On the front of a robot joint, this piece sits between the reducer's output ring and the customer's link, and 4.8 N m crosses it. Sizes in mm, heights forward from the ring's face.

The ring is 31 outside with a 24 bore, 5 deep. It has threads on a 27.5 circle every 30 degrees: M1.6 at 0, 90, 180 and 270, M2 elsewhere. The link needs a flat face at 3 and a 31 h7 pilot, and its own eight M2 screws go through to the ring; nothing may stand above the face. A cable tube of 6 bore has a 12 head, 1.6 thick, that ends at 1.5 and must sit square. A shaft seal, 14.3 x 2.4, goes in from behind and lies from -3.1 to -0.7. A clip on the shaft turns behind -4. Grease behind mustn't reach the tube. We build 2,000 joints a year.

Pilot, ring spigot, tube seat and seal seat all have to run true, so they are turned in one chucking from 6061-T6 bar. Notches and holes are milled, and the piece is anodised.

The link's eight screws pass through 2.5 mm holes and clamp the flange against the ring, so the torque crosses by friction over the whole face. Four M1.6 countersunk screws only hold the flange when no link is fitted. Their heads are sunk into the floors of notches 4 mm wide and 1.8 mm deep, below the link's face, where the metal is 1.2 mm thick.

A spigot of 24 mm, 1.2 mm long, centres the flange in the ring. Behind it a 17 mm hub reaches back 3.1 mm, far enough to hold the whole seal and 0.9 mm short of the clip, with 1.35 mm of wall round the seal. The bore steps from 14.3 to 12 to 6 mm: the first step stops the seal, the second seats the tube's head and squares it.

The model, in CadQuery:

```python
"""Output flange. z = 0 at the ring's face; FLANGE_Z, LENGTH and TUBE_END_Z are heights from the joint's rear end."""

import math
import cadquery as cq

FLANGE_Z = 56.5  # inner ring to flange
LENGTH = 59.5  # output face
PILOT_D = 31.0  # h7
BORE_D = 6.0  # clear way for the cables of later joints
LEAD_IN = 0.3  # chamfer on spigots, seats and shaft ends
SLIP = 0.03  # play of a spigot, off its diameter
MOUTH = 0.15  # chamfer of small holes
OUTPUT_CIRCLE = 27.5
NOTCH_ANGLES = [0, 90, 180, 270]
OUTPUT_ANGLES = [a for a in range(0, 360, 30) if a not in NOTCH_ANGLES]
OUTPUT_HOLE_D = 2.5
FLANGE_T = LENGTH - FLANGE_Z
NOTCH_W = 4.0
NOTCH_R = 14.0  # centre of its round end
NOTCH_DEPTH = 1.8
NOTCH_CORNER = 0.8
FLANGE_SCREW_HOLE_D = 1.8
COUNTERSINK_D = 3.0
FLANGE_SPIGOT_D, FLANGE_SPIGOT_L = 24.0, 1.2
FLANGE_HUB_D, FLANGE_HUB_L = 17.0, 3.1
SHAFT_SEAL = (9.5, 14.3, 2.4)  # bore, outside, width: 3/8 x 9/16 x 3/32 in
SHAFT_SEAL_STOP = SHAFT_SEAL[2] - FLANGE_HUB_L
TUBE_END_Z = 58.0
TUBE_SEAT_D = 12.0


def ring_of(circle, angles):
    """Places on a bolt circle."""
    return [(circle / 2 * math.cos(math.radians(a)), circle / 2 * math.sin(math.radians(a))) for a in angles]


def turned(points):
    """The solid turned about z from (radius, z) corners."""
    return cq.Workplane("XZ").polyline(points).close().revolve(360, (0, 0, 0), (0, 1, 0))


floor = FLANGE_T - NOTCH_DEPTH
hub_r = FLANGE_HUB_D / 2
spigot_r = (FLANGE_SPIGOT_D - SLIP) / 2
pilot_r = PILOT_D / 2
seal_r = SHAFT_SEAL[1] / 2
seat_r = TUBE_SEAT_D / 2
bore_r = BORE_D / 2
tube_end = TUBE_END_Z - FLANGE_Z

# hub, spigot and the flange up to the notches' floor
body = turned([
    (0, -FLANGE_HUB_L),
    (hub_r - LEAD_IN, -FLANGE_HUB_L),
    (hub_r, -FLANGE_HUB_L + LEAD_IN),
    (hub_r, -FLANGE_SPIGOT_L),
    (spigot_r - LEAD_IN, -FLANGE_SPIGOT_L),
    (spigot_r, -FLANGE_SPIGOT_L + LEAD_IN),
    (spigot_r, 0),
    (pilot_r - MOUTH, 0),
    (pilot_r, MOUTH),
    (pilot_r, floor),
    (0, floor),
])

# notched output face
notched = (
    cq.Workplane("XY", origin=(0, 0, floor))
    .circle(pilot_r)
    .extrude(NOTCH_DEPTH)
    .polarArray(NOTCH_R + NOTCH_W / 2, 0, 360, len(NOTCH_ANGLES))
    .slot2D(2 * NOTCH_W, NOTCH_W)
    .cutBlind(NOTCH_DEPTH)
    .edges("|Z")
    .filter(lambda e: math.hypot(e.Center().x, e.Center().y) > pilot_r - 0.01)
    .fillet(NOTCH_CORNER)
    .faces(">Z")
    .edges()
    .chamfer(LEAD_IN)
)

# seal seat, tube seat and cable bore
bore = turned([
    (0, -FLANGE_HUB_L),
    (seal_r + LEAD_IN, -FLANGE_HUB_L),
    (seal_r, -FLANGE_HUB_L + LEAD_IN),
    (seal_r, SHAFT_SEAL_STOP),
    (seat_r + LEAD_IN, SHAFT_SEAL_STOP),
    (seat_r, SHAFT_SEAL_STOP + LEAD_IN),
    (seat_r, tube_end),
    (bore_r, tube_end),
    (bore_r, FLANGE_T - LEAD_IN),
    (bore_r + LEAD_IN, FLANGE_T),
    (0, FLANGE_T),
])

flange = body.union(notched).cut(bore)
flange = (
    flange.faces(">Z")
    .workplane(origin=(0, 0, 0))
    .pushPoints(ring_of(OUTPUT_CIRCLE, OUTPUT_ANGLES))
    .cskHole(OUTPUT_HOLE_D, OUTPUT_HOLE_D + 2 * MOUTH, 90)
)
flange = (
    flange.faces(">Z")
    .workplane(offset=-NOTCH_DEPTH, origin=(0, 0, 0))
    .pushPoints(ring_of(OUTPUT_CIRCLE, NOTCH_ANGLES))
    .cskHole(FLANGE_SCREW_HOLE_D, COUNTERSINK_D, 90)
)

result = flange
```
